A glowing green badge sits on the front of our robot, on the light rail between its two doors. Design the lens. Guests touch it, and drinks may drip on it from the cabin above. Annual need: 2,000.

Measure from the rail's front face, at the badge's centre. The rail has a flat pad there, 86 × 25 mm and 4 mm thick, with a 62 × 16 mm window. A board with green lamps, 76 × 20 mm, lies against the pad's back. It has two holes 25 mm either side of centre for 2.9 mm tapping screws, driven from behind; they should hold board and lens together.

The doors move past above and below. The upper door's edge is 22.8 mm up at the centre and 14.8 mm up from 30 mm out. The lower door's is 26.8 mm down at the centre and 14.8 mm down from 40 mm out.

The lens must pass light and survive knocks, so it is moulded in green polycarbonate with a 2 mm wall. It needs no paint.

Its outline is a flat hexagon, 84 × 44 mm with rounded corners, that follows both doors' edges and keeps clear of them as long as the lens sits central. It stands 9 mm off the rail, with sides that slope in by 3 mm for draft, and a small raised disc brings it to 10.5 mm.

Two bosses, 5.8 mm across, run back through the rail's window and end 3.7 mm behind the lens's rim, 0.3 mm short of the pad's back. The board lies against the pad, and its two screws go into the bosses. They clamp the pad between lens and board, so that the rail needs no holes of its own for them. Bosses level with the pad's back wouldn't surely do so: one moulded 0.1 mm too long stops the board short of the pad, and leaves the lens loose and its rib unpressed.

The bosses alone don't centre the lens. In the window, they have 3.1 mm of play to each side and 5.1 mm up and down, so a knock could slide the lens against the upper door, which is only about 2 mm away. Each boss therefore has three fins, 1.2 mm thick, that run back from the lens's face to 3 mm behind the rim: one outward to 30.8 mm from the badge's centre, one up and one down to 7.8 mm. That leaves 0.2 mm of play in the window.

The lens overhangs the pad at the top, where drips could run in behind. A rib inside, 11.5 mm above centre, closes on the pad and keeps them off the board.

CAD program (CadQuery, mm):

```python
"""Badge."""

import math
import cadquery as cq

SIDES = (-1, 1)
PIN_DRAFT = math.tan(math.radians(0.6))
BAND_Z = 694
BADGE_EDGE, BADGE_Y, BADGE_RISE, BADGE_PITCH = [(0, 670), (42, 684), (42, 703), (0, 715)], -210.6, 9, 50
RAIL_BACK_Y = -206.6
BADGE_RIB = 11.5
BOSS_GAP = 0.3  # the bosses end short of the pad's back, so that the screws clamp the pad
FIN_HALF, FIN_OUT, FIN_UP = 0.6, 30.8, 7.8  # half thickness, and reach from the badge's centre; the rail's window is 62 x 16


def outline(points, radius, grow):
    """A counterclockwise polygon, grown all round, with rounded corners."""
    corners = [cq.Vector(*p) for p in points]
    outs = [cq.Vector(b.y - a.y, a.x - b.x).normalized() for a, b in zip(corners, corners[1:] + corners[:1])]
    grown = [p + (a + b) * (grow / (1 + a.dot(b))) for p, a, b in zip(corners, outs[-1:] + outs, outs)]
    return cq.Sketch().polygon(grown + grown[:1]).vertices().fillet(radius)


def mirrored(half):
    return [*half, *[(-x, z) for x, z in reversed(half) if x]]


def taper(at, d, length, slope):
    """A drafted pin or hole: d across where it starts."""
    return cq.Solid.makeCone(d / 2, d / 2 + slope * length, length, cq.Vector(*at), cq.Vector(0, 0, 1))


def badge_body(inset=0.0):
    edge = [(x, z - BAND_Z) for x, z in mirrored(BADGE_EDGE)]
    back = outline(edge, 8 - inset, -inset)
    front = outline(edge, 5 - inset, -inset - 3)
    return (
        cq.Workplane("XY")
        .placeSketch(back, front.moved(cq.Location((0, 0, BADGE_RISE - inset))))
        .loft(ruled=True)
        .union(taper((0, 2, BADGE_RISE - inset), 22 - inset, 1.5, -1))
    )


def fin(x, width, height):
    """A drafted fin, width x height at z = 0."""
    low, high = -3, 7.5
    return (
        cq.Workplane("XY", origin=(x, 0, low))
        .rect(width + 2 * low * PIN_DRAFT, height + 2 * low * PIN_DRAFT)
        .workplane(offset=high - low)
        .rect(width + 2 * high * PIN_DRAFT, height + 2 * high * PIN_DRAFT)
        .loft(ruled=True)
    )


part = badge_body().cut(badge_body(2))

rib = (
    cq.Workplane("YZ")
    .polyline([(BADGE_RIB + s * half, z) for s, half, z in ((-1, 0.6, 0), (1, 0.6, 0), (1, 0.75, BADGE_RISE), (-1, 0.75, BADGE_RISE))])
    .close()
    .extrude(50, both=True)
)
part = part.union(rib.intersect(badge_body(1)))  # closes on the rail, so that drips stay off the board

for side in SIDES:
    x = side * BADGE_PITCH / 2
    seat = (x, 0, BADGE_Y - RAIL_BACK_Y + BOSS_GAP)
    part = (
        part.union(taper(seat, 5.8, 11.2, PIN_DRAFT))
        # centres the lens in the window
        .union(fin((x + side * FIN_OUT) / 2, FIN_OUT - BADGE_PITCH / 2, 2 * FIN_HALF))
        .union(fin(x, 2 * FIN_HALF, 2 * FIN_UP))
        .cut(taper(seat, 2.4, 10.7, -PIN_DRAFT))
    )

result = part
```
